- This pin passes the movement of a regulator's diaphragm to its valve plug, and also closes a relief hole in the diaphragm's centre.
- Datum: the plug's upper face; heights run upwards.
- Plug: aluminium, with a 3 mm hole 5.2 mm deep. The joint must be permanent and fix the pin's height.
- Guide: a plastic bore of 4.15 mm, from 16.8 to 22.8 mm.
- Relief seat: acetal, with its mouth at 27.5 mm when the valve is shut. A 45-degree cone narrows from 3.8 mm to a 1.5 mm hole. The pin must seal there even when slightly tilted, and let go when the seat lifts.
- Stroke 2.5 mm; axial load up to about 50 N.
- Damp air with oil mist, −5 to 60 °C.
- Quantity: 100,000 a year.

Damp air and a sliding fit in plastic suit brass, and a small round pin in C360 is turned straight from bar.

The shank is 4 mm, which leaves 0.075 mm all round in the guide. That is free to slide, yet lets little air past.

At the lower end a pin 3.03 mm in diameter and 4 mm long is pressed into the 3 mm hole, with a taper to start it. The shoulder above it lands on the plug's face, so the height does not depend on how hard the press pushes.

The upper end is a ball of 2 mm radius. A ball touches a cone on a circle whatever its tilt; a matching cone would leak on one side as soon as the pin leaned in its play. On a 45-degree cone the contact circle is 2.8 mm across, between the 1.5 mm hole and the 3.8 mm mouth. That puts the ball's centre 26.6 mm above the shoulder.

The model, in OpenSCAD:

```openscad
// Valve stem. Pressed into the poppet, with a ball end under the diaphragm

$fn = 96;

PRESS = 0.03;
RECESS_Z = 18.8;
SEAT_Z = -9.5;
DIAPHRAGM_T = 1.1;
RIM_T = 2;
RELIEF_FLANGE = [14, 1.5];
RELIEF_CONE_R = 1.9;
STEM_D = 4;
STEM_PIN = [3, 4];
SEAL_T = 1.5;
SEAL_SET = 0.2;
PLATE_Z = RECESS_Z + RIM_T;
WEB_Z = PLATE_Z - DIAPHRAGM_T;
RELIEF_Z = WEB_Z - RELIEF_FLANGE[1];
POPPET_Z = SEAT_Z + SEAL_SET - SEAL_T;
STEM_L = RELIEF_Z + RELIEF_CONE_R - STEM_D / sqrt(2) - POPPET_Z - SEAL_T;  // to the centre of its ball end

r = STEM_D / 2;
pin_r = (STEM_PIN[0] + PRESS) / 2;
pin_l = STEM_PIN[1];

module stem() {
    ball_end = [for (a = [0 : 3 : 90]) [r * cos(a), STEM_L + r * sin(a)]];

    rotate_extrude()
        polygon(concat(
            [[0, -pin_l], [pin_r - 0.3, -pin_l], [pin_r, 0.5 - pin_l], [pin_r, 0], [r, 0]],
            ball_end
        ));
}

stem();
```
